One jaw of a gripper has to reach a part that lies beyond the gripper's centre. Measure from the rear edge of the jaw's end face, 11 deep and 15.8 high; "across" means from that face toward and past the centre.

The jaw has two 8-32 threads 5.5 ahead, 8.9 apart in height, and 2.03 mm dowel holes at 2 and 9 ahead. Our smallest reamer is 2 mm.

The gripping face must lie 42.7 across, facing away from the jaw. Tips end 75 to 95 ahead. The part has a stub 11 high at mid-height; hold above and below it, overlapping by 8.

Keep clear of the gripper's cover, up to 13.5 ahead, and of a fixed stop from 34.8 ahead, which comes as near as 35.6 across. The jaw opens by 3.5, away from the centre.

Grip is up to 80 N, every cycle. Mass at most 45 g; 500 a year.

The path is a foot on the jaw, a crosspiece between cover and stop, and a blade past the stop. I profile it in one piece from 7075-T6 bar, because a bolted corner would add play and mass. The alloy is chosen for fatigue; it is anodised.

The crosspiece runs from 19.6 to 25.95 ahead, well clear of both neighbours. The blade is 4.76 thick and passes the stop by 2.3 mm with the jaw open, if the 35.6 holds there. That puts the stop's end at 32.1 across with the jaw closed, and I ask the stop's designer to end it there, cutting it back if need be, before the finger is fitted. A stop at 35.6 from the closed jaw would be hit: opening carries the blade 3.5 mm toward it and so 1.2 mm into it. A blade thin enough to clear that would be under 3.6 thick and less than half as stiff. Foot and crosspiece are 6.35 thick.

With the grip 84.2 ahead, the blade's root sees 80 × 58.3 / 71.9 mm³ = 65 MPa. The foot's screw row, weakened by two 4.4 mm holes, sees 80 × 79 / 68.9 = 92 MPa. Inner corners have 6.35 mm radii, and the outer corners are cut off to save mass.

A notch 12.7 high and 9.4 deep clears the stub. The dowels are 2 mm, pressed 3 mm deep into reamed seats, with 1.6 mm holes through behind them.

The model, in build123d:

```python
"""Offset finger. X = 0 lies on the jaw."""

from collections import namedtuple
from math import radians, tan
from build123d import *

Thread = namedtuple("Thread", "d pitch drill clear")
UNC_8 = Thread(4.17, 0.794, 3.4, 4.4)
DRILL_POINT = 140
LEAD_IN = 0.3
BODY_L = 26.2
CHANNEL_L = 11
FLOOR = BODY_L - CHANNEL_L
JAW_END = 24.6
JAW_Z = FLOOR + CHANNEL_L / 2
FINGER_PITCH = 8.9
DOWEL_D = 2
DOWEL_PITCH, DOWEL_VENT, DOWEL_PILOT, DOWEL_LEAD = 7, 1.6, 1.8, 0.15
DOWEL_SEAT, DOWEL_SEAT_DRILL = 3, 3.6  # H7 in the finger, closed 0.01 by the anodising: the dowel presses in 0.002 to 0.018 tight
FINGER_L, FINGER_H, BLADE_T = 88.9, 19.05, 4.76
FORK_W, FORK_DEEP, FORK_R, TIP_CHAMFER = 12.7, 9.4, 2, 2.4
FOOT_T, CROSS_AT, CROSS_T, BEND = 6.35, 19.6, 6.35, 6.35
CLOSED_GAP = 6.5
BLADE_X = CLOSED_GAP - 2 * JAW_END
HOLES_Z = JAW_Z - FLOOR


def turned(profile):
    """A solid of revolution about Z from (diameter, z) corners."""
    with BuildPart() as solid:
        with BuildSketch(Plane.XZ):
            Polygon(*[(d / 2, z) for d, z in profile], align=None)
        revolve(axis=Axis.Z)
    return solid.part


def point(d):
    """Length of a drill's point."""
    return d / 2 / tan(radians(DRILL_POINT / 2))


def reamed(d, depth, pilot, drill_depth, lead=LEAD_IN):
    """The room of a blind dowel hole with its lead-in."""
    return turned([(0, 0), (d + 2 * lead, 0), (d, -lead), (d, -depth), (pilot, -depth), (pilot, -drill_depth), (0, -drill_depth - point(pilot))])


def facing(origin, normal):
    return Plane(origin, z_dir=normal).location


def finger_cuts():
    """The fork and the holes, seen along X."""
    with BuildSketch(Plane.YZ) as cuts:
        with Locations((0, FINGER_L)):
            RectangleRounded(FORK_W, 2 * FORK_DEEP, FORK_R)
        with Locations((0, HOLES_Z)):
            with GridLocations(FINGER_PITCH, 0, 2, 1):
                Circle(UNC_8.clear / 2)
            with GridLocations(0, DOWEL_PITCH, 1, 2):
                Circle(DOWEL_VENT / 2)
    return cuts.sketch


def dowel_seats():
    """The dowel holes of a finger are reamed part of the way, from the jaw's side."""
    with BuildPart() as seats:
        with Locations(*[facing((0, 0, HOLES_Z + side * DOWEL_PITCH / 2), (-1, 0, 0)) for side in (1, -1)]):
            add(reamed(DOWEL_D, DOWEL_SEAT, DOWEL_PILOT, DOWEL_SEAT_DRILL, DOWEL_LEAD))
    return seats.part


OFFSET_OUTLINE = [(0, 0, 0), (FOOT_T, 0, 0), (FOOT_T, CROSS_AT + CROSS_T - BEND, 0), (FOOT_T - BEND, CROSS_AT + CROSS_T, 0),
                  (BLADE_X + BLADE_T, CROSS_AT + CROSS_T, BEND), (BLADE_X + BLADE_T, FINGER_L - TIP_CHAMFER, 0),
                  (BLADE_X + BLADE_T - TIP_CHAMFER, FINGER_L, 0), (BLADE_X, FINGER_L, 0), (BLADE_X, CROSS_AT + BEND, 0),
                  (BLADE_X + BEND, CROSS_AT, 0), (0, CROSS_AT, BEND)]

with BuildPart() as finger:
    with BuildSketch(Plane.XZ) as outline:
        Polygon(*[(x, z) for x, z, _ in OFFSET_OUTLINE], align=None)
        fillet([outline.vertices().sort_by_distance((x, z, 0))[0] for x, z, r in OFFSET_OUTLINE if r], BEND)
    extrude(amount=FINGER_H / 2, both=True)
    extrude(finger_cuts(), amount=2 * JAW_END, both=True, mode=Mode.SUBTRACT)
    add(dowel_seats(), mode=Mode.SUBTRACT)

result = finger.part
```
